A slit collar on a telescoping lamp stand is drawn shut by hand with this part, three per stand, 150,000 a year. It turns on a steel cross pin 8 mm across and 10 mm long, which is the datum. An M4 rod is screwed into the middle of the pin, square to it, ends inside the pin 3 mm past its axis, and runs through a flat acetal washer, 12 mm across, that this part pushes against. Shutting it must draw the rod by at least 1 mm, and it must then stay shut by itself; it should open by about a quarter turn or a little more and stop at both ends. More than 10 mm from the pin, nothing may reach over 3 mm toward the washer when shut, as the collar is there. Fingers work it, indoors, many times a week.

An eccentric with a handle gives the pull in one quick movement. The cam is a 7.5 mm radius set 1.2 mm off the pin. Over about 106 degrees of swing it draws the rod 1.2 mm, and shut it lies 13 degrees past its high point, so the rod's pull turns it further shut instead of open.

Something must then stop it. The 4.4 mm slot for the rod is a 100 degree sector, and its two ends lie 2.4 mm off the pin's axis. The rod's radius is 2 mm, so the lever turns about 3 degrees further shut and 3.5 further open than the sector's angle before the slot's mouth meets the rod. That stops it both ways, so no separate stops are needed.

The cam is nearly 16 mm high, wider than the washer. The handle runs 25 mm from the pin and tapers to 4 mm high at its tip.

I mould it in PA6-GF30, which is stiff and wears well on acetal. The pin's hole, 8.2 mm, lies along the mould's opening, and one slide forms the slot.

The part in CadQuery (millimetres):

```python
"""Lever. Its origin is the cross pin; shut, the draw bolt comes from +y."""

from math import cos, radians, sin
import cadquery as cq

DRAFT = 0.6
LEVER_L = 25
LEVER_H = 16
LEVER_OPEN = 100
CAM_R, CAM_THROW, CAM_OVER, CAM_SLOT = 7.5, 1.2, 10, 4.4
PIN_D = 8


def polar(r, angle, z=0):
    return cq.Vector(r * cos(radians(angle)), r * sin(radians(angle)), z)


def lever_slot():
    """The room that the draw bolt sweeps in the cam; its ends stop the lever, shut and open."""
    apex = polar(2.03 / cos(radians(LEVER_OPEN / 2)), 270 + LEVER_OPEN / 2)
    return (
        cq.Workplane("XY")
        .polyline([apex, apex + polar(60, 90), apex + polar(60, 90 + LEVER_OPEN)])
        .close()
        .extrude(CAM_SLOT / 2, both=True)
    )


# the points where the handle runs into the cam's circle
CAM_BOTTOM = (1.615113, -6.093180)
CAM_TOP = (7.122382, -0.402511)
cam_back = polar(CAM_THROW, 90 + CAM_OVER) + polar(CAM_R, 180)

lever = (
    cq.Workplane("XY")
    .moveTo(*CAM_BOTTOM)
    .lineTo(LEVER_L + 1, -7.5)
    .lineTo(LEVER_L + 1, -4.5)
    .radiusArc(CAM_TOP, 30)
    .threePointArc((cam_back.x, cam_back.y), CAM_BOTTOM)
    .close()
    .extrude(LEVER_H / 2, both=True, taper=DRAFT)
)

# the handle tapers to its tip
handle = (
    cq.Workplane("XZ")
    .moveTo(-1, 0)
    .circle(LEVER_H / 2 - 0.1)
    .extrude(2 * CAM_R, both=True)
    .union(cq.Workplane("XZ").moveTo(LEVER_L - 2, 0).circle(2).extrude(2 * CAM_R, both=True))
    .union(
        cq.Workplane("XZ")
        .polyline([(0.95, 7.65), (LEVER_L - 1.5, 1.94), (LEVER_L - 1.5, -1.94), (0.95, -7.65)])
        .close()
        .extrude(2 * CAM_R, both=True)
    )
)

pin = cq.Workplane("XY").circle(PIN_D / 2 + 0.1).extrude(LEVER_H / 2, both=True)

result = lever.intersect(handle).cut(pin).cut(lever_slot())
```
